This is the lower half of a 200 ml water tank that slides into a cleaning robot's tail. Datum: floor under the robot's centre, x to the tail, z up.

- Bay: x from 99.5, y ±131; the tail's outer radius is 171.5.
- The upper half sits on it at z 26. Its walls are 2 mm thick and follow the same outline. The joint must be watertight for life.
- A mop plate hangs below on three pegs, 9 across, at (112, ±100) and (150, 0), up to z 14. Each carries a 6 × 3 magnet at its tip. The plate must pull off by hand.
- A rubber valve needs an 8 mm hole in the front wall at y -80, z 18. Behind it a strainer, ending at x 120.5, is pushed rearward with 1 N.
- The owner wants to see the water level.
- Reversing over a sill, the tail must not catch.
- Needed: 100,000 a year.

A watertight joint for life and a visible level lead to a see-through ABS moulding, welded to the upper half.

The weld shapes the rim. The side walls are about 3.1 mm thick: 2 mm to meet the upper wall, 0.1 mm of play, and a tongue 1 mm wide and 1.2 mm high that centres the halves and keeps flash out of the tank. On the 2 mm land stands a pointed ridge all round, 0.5 mm high and 1 mm wide at its foot. The ultrasonic weld melts it first, and it spreads over the land. Two flat lands would melt only here and there, and the seam couldn't be relied on to stay watertight. The upper half's land stays flat. The floor, at z 11, is 2 mm thick.

Three sockets, 9.6 mm across, take the plate's pegs. A magnet sits above each, under a closed dome, so no hole reaches the water. Plate and tank hold by magnets alone and part with a pull.

The lower rear edge slopes up at about 43°, from radius 160.5, so a sill's edge slides along it while the mop plate is off. The plate itself reaches radius 168 and can catch. A side pin in the mould forms the valve's hole. A rib 1.5 mm thick stands right behind the strainer and takes its thrust.

The part in build123d (millimetres):

```python
"""Tank bottom."""

import math
from build123d import *

THIN = 2
RIB = 1.5
DRAFT = 1
RIB_DRAFT = 0.6
SILL = 22
BODY_R, WALL_LEAN = 171.7, 3.3
TANK_X = 100
TANK_HALF = 130.5
TANK_Z0 = 11
TANK_SEAM = 26
MOP_PEGS, MOP_PEG_D, MOP_PEG_TOP, HOLD_MAGNET = ((112, 100), (112, -100), (150, 0)), 9, 14, (6, 3)
SPIGOT_Y = -80
SPIGOT_Z = 18
ADD, CUT, KEEP = Mode.ADD, Mode.SUBTRACT, Mode.INTERSECT


def tan(degrees):
    return math.tan(math.radians(degrees))


def wall_r(z):
    """Radius of the leaning side wall at a height."""
    return BODY_R - (z - SILL) * tan(WALL_LEAN)


def rect(x0, x1, y0, y1, r=0):
    with BuildSketch() as sketch:
        with Locations(((x0 + x1) / 2, (y0 + y1) / 2)):
            RectangleRounded(abs(x1 - x0), abs(y1 - y0), r) if r else Rectangle(abs(x1 - x0), abs(y1 - y0))
    return sketch.sketch


def discs(d, *points):
    with BuildSketch() as sketch:
        with Locations(*[p[:2] for p in points or [(0, 0)]]):
            Circle(d / 2)
    return sketch.sketch


def outline(*points, r=0):
    if sum(a[0] * b[1] - b[0] * a[1] for a, b in zip(points, points[1:] + points[:1])) < 0:
        points = points[::-1]
    with BuildSketch() as sketch:
        Polygon(*points, align=None)
        if r:
            fillet(sketch.vertices(), r)
    return sketch.sketch


def prism(sketch, a, b, lean=DRAFT, at=None, on=Plane.XY):
    """The sketch drawn out from level a to level b. It narrows toward b by the draft, and has its own size at the level `at` (a, if left out)."""
    solids = []
    for face in sketch.faces():
        with BuildPart() as feature:
            extrude(Pos(0, 0, a) * face, amount=abs(b - a), dir=(0, 0, b - a))
            if lean:
                draft(feature.faces().filter_by(lambda f: abs(f.normal_at().Z) < 0.01), Plane((0, 0, a if at is None else at), z_dir=(0, 0, b - a)), lean)
        solids.append(on.location * feature.part.solid())
    return solids


def pad(sketch, z0, z1, mode=ADD, lean=DRAFT, at=None):
    """A plan (x, y), extruded along z."""
    add(prism(sketch, z0, z1, lean, at), mode=mode)


def along(sketch, x0, x1, mode=ADD, lean=0):
    """An end view (y, z), extruded along x."""
    add(prism(sketch, x0, x1, lean, on=Plane.YZ), mode=mode)


def drill(d, points, z0, z1):
    pad(discs(d, *points), z0, z1, CUT, 0)


def turned(points, a0=0, a1=360, at=(0, 0)):
    """A half section (r, z), revolved about an upright axis."""
    with BuildPart() as feature:
        revolve(Rot(0, 0, a0) * (Plane.XZ * outline(*points)), Axis.Z, a1 - a0)
    return Pos(*at[:2]) * feature.part


def tank_plan(grow, far=200):
    return rect(TANK_X - grow, far, -TANK_HALF - grow, TANK_HALF + grow, 1.5 + max(grow, -1))


VALVE_D = 8
TANK_CHINE = 160.5
VALVE_X = TANK_X + 0.1
CAGE_AT = 4.4
CAGE_L = 16
CAGE_END = VALVE_X + CAGE_AT + CAGE_L
RIDGE_H, RIDGE_W, RIDGE_LEAN = 0.5, 1, 43  # the weld's ridge; its flanks leave a tip 0.07 wide


def tank_bowl(inset):
    top = TANK_SEAM + 3
    return turned([(0, TANK_Z0 + min(inset, THIN)), (TANK_CHINE - 0.4 * inset, TANK_Z0 + min(inset, THIN)), (wall_r(TANK_SEAM) - 0.2 - inset, SILL - 1 + 0.2 * inset), (wall_r(TANK_SEAM) - inset + 0.1, top), (0, top)], 180, 540)


def ridge_flank(inset, lean):
    """All that lies inside one flank of the weld's ridge; the flank's foot is `inset` from the tank's outside."""
    r, top = wall_r(TANK_SEAM) - inset, TANK_SEAM + RIDGE_H
    plan = rect(TANK_X + inset, 200, inset - TANK_HALF, TANK_HALF - inset, THIN - inset)
    return prism(plan, TANK_SEAM, top, lean)[0] & turned([(0, TANK_SEAM), (r, TANK_SEAM), (r - RIDGE_H * tan(lean), top), (0, top)], 180, 540)


def weld_ridge():
    """It runs all round, under the middle of the upper half's wall."""
    with BuildPart() as ridge:
        add(ridge_flank((THIN - RIDGE_W) / 2, RIDGE_LEAN))
        add(ridge_flank((THIN + RIDGE_W) / 2, -RIDGE_LEAN), mode=CUT)
    return ridge.part


with BuildPart() as tank:
    pad(tank_plan(0), TANK_SEAM, TANK_Z0)
    add(tank_bowl(0), mode=KEEP)
    pad(tank_plan(-THIN - 0.1) & discs(2 * (wall_r(TANK_SEAM) - THIN - 0.15)), TANK_SEAM, TANK_SEAM + 1.2, lean=0)  # tongue of the welded seam
    add(weld_ridge())  # drawn as moulded; it melts as the halves are welded
    add(prism(tank_plan(-3.1), TANK_SEAM + 2, TANK_Z0, at=TANK_SEAM)[0] & tank_bowl(3.2), mode=CUT)
    pad(discs(MOP_PEG_D + 4, *MOP_PEGS), TANK_Z0 + 1, MOP_PEG_TOP + THIN)  # sockets for the mop plate's pegs, each with a magnet over it
    pad(discs(HOLD_MAGNET[0] + 4, *MOP_PEGS), MOP_PEG_TOP, MOP_PEG_TOP + HOLD_MAGNET[1] + THIN)
    pad(discs(MOP_PEG_D + 0.6, *MOP_PEGS), TANK_Z0, MOP_PEG_TOP, CUT)
    drill(HOLD_MAGNET[0] + 0.1, MOP_PEGS, MOP_PEG_TOP, MOP_PEG_TOP + HOLD_MAGNET[1])
    pad(rect(CAGE_END + 0.02, CAGE_END + RIB, SPIGOT_Y - 4, SPIGOT_Y + 4), TANK_Z0 + 1, SPIGOT_Z + 3, lean=RIB_DRAFT)  # takes the thrust of the valve's spring
    along(discs(VALVE_D, (SPIGOT_Y, SPIGOT_Z)), TANK_X - 1, TANK_X + 5, CUT)

result = tank.part
```
